I need the moving bar that closes a circuit across two fixed contacts: 250 V, 10 A continuous. Take the bar's middle as zero.

It carries two silver-nickel rivets at ±6.2 along its length, with 1.8 shanks and 3.5 heads. Behind each rivet a coil spring, 4 mm outside, presses with 0.9 N. A plastic pusher, 3 thick and 7.9 high, crosses the middle and forces the bar off. If the tips stick, it pushes with 10 N. The pusher has a slot 1.4 wide for the bar, open at its lower edge and ending 1.35 above the middle. The solid web above that is 2.6 high.

The bar must not slide out sideways, yet it has to tilt enough for both tips to touch. The chamber is 18.4 long and 8.2 high. Four go in each switch, so 48,000 a year.

Flat strip is enough here, and at 48,000 a year a die pays. So the bar is blanked and pierced from 1.2 mm brass, then silver plated. In the pusher's 1.4 mm slot that thickness leaves 0.2 mm for it to tilt and seat both tips.

It measures 17.8 x 5.4 mm without its tongue. Beside a rivet hole the section is (5.4 - 1.8) × 1.2 = 4.3 mm², so 10 A is 2.3 A/mm². The 5.4 mm width gives each 4 mm spring a full seat.

A notch 3.6 mm wide in the upper edge straddles the pusher's web and holds the bar endways. A tongue 3 mm wide below fills the slot down to the pusher's lower edge. Next to the web the bar is still 4.05 mm wide. A 10 N push against stuck tips bends it there with 5 N × 4.5 mm, about 23 MPa.

CAD program (OpenSCAD, mm):

```openscad
// Bridge.

$fn = 96;

SLIDING_PLAY = 0.15;
DECK_PITCH = 10;
DECK_FLOOR = 1.8;
FOLLOWER_T = 3;
FOLLOWER_WEB = 2.6;
STRIP_T = 1.2;
STRIP_R = 0.6;
TIP_Y = 6.2;
RIVET_D = 1.8;
BRIDGE_L = 17.8;
BRIDGE_W = 5.4;
ROOM_H = DECK_PITCH - DECK_FLOOR;
SLIDING_H = ROOM_H - 2 * SLIDING_PLAY;
eps = 0.01;

// The blank: a notch straddles the follower's web, and a tongue fills its slot.
function bridge_corners() =
    let (
        arm = BRIDGE_W / 2,
        notch = SLIDING_H / 2 - FOLLOWER_WEB,
        tongue = -SLIDING_H / 2,
        half = [
            [FOLLOWER_T / 2, tongue, STRIP_R],
            [FOLLOWER_T / 2, -arm, STRIP_R / 2],
            [BRIDGE_L / 2, -arm, 2 * STRIP_R],
            [BRIDGE_L / 2, arm, 2 * STRIP_R],
            [FOLLOWER_T / 2 + STRIP_R / 2, arm, STRIP_R],
            [FOLLOWER_T / 2 + STRIP_R / 2, notch, STRIP_R / 2]
        ]
    )
    concat(half, [for (i = [len(half) - 1 : -1 : 0]) [-half[i][0], half[i][1], half[i][2]]]);

function xy(p) = [p[0], p[1]];
function unit(v) = v / norm(v);

// Polygon with square corners, each given as [x, y, fillet radius].
module rounded_polygon(corners) {
    n = len(corners);
    steps = $fn / 4;
    polygon([
        for (i = [0 : n - 1])
            let (
                p = xy(corners[i]),
                r = corners[i][2],
                u = unit(xy(corners[(i + n - 1) % n]) - p),
                v = unit(xy(corners[(i + 1) % n]) - p),
                centre = p + r * (u + v)
            )
            for (k = [0 : steps])
                let (a = 90 * k / steps)
                centre - r * (v * cos(a) + u * sin(a))
    ]);
}

difference() {
    linear_extrude(height = STRIP_T)
        rounded_polygon(bridge_corners());
    for (x = [-TIP_Y, TIP_Y])
        translate([x, 0, -eps])
            cylinder(d = RIVET_D, h = STRIP_T + 2 * eps);
}
```
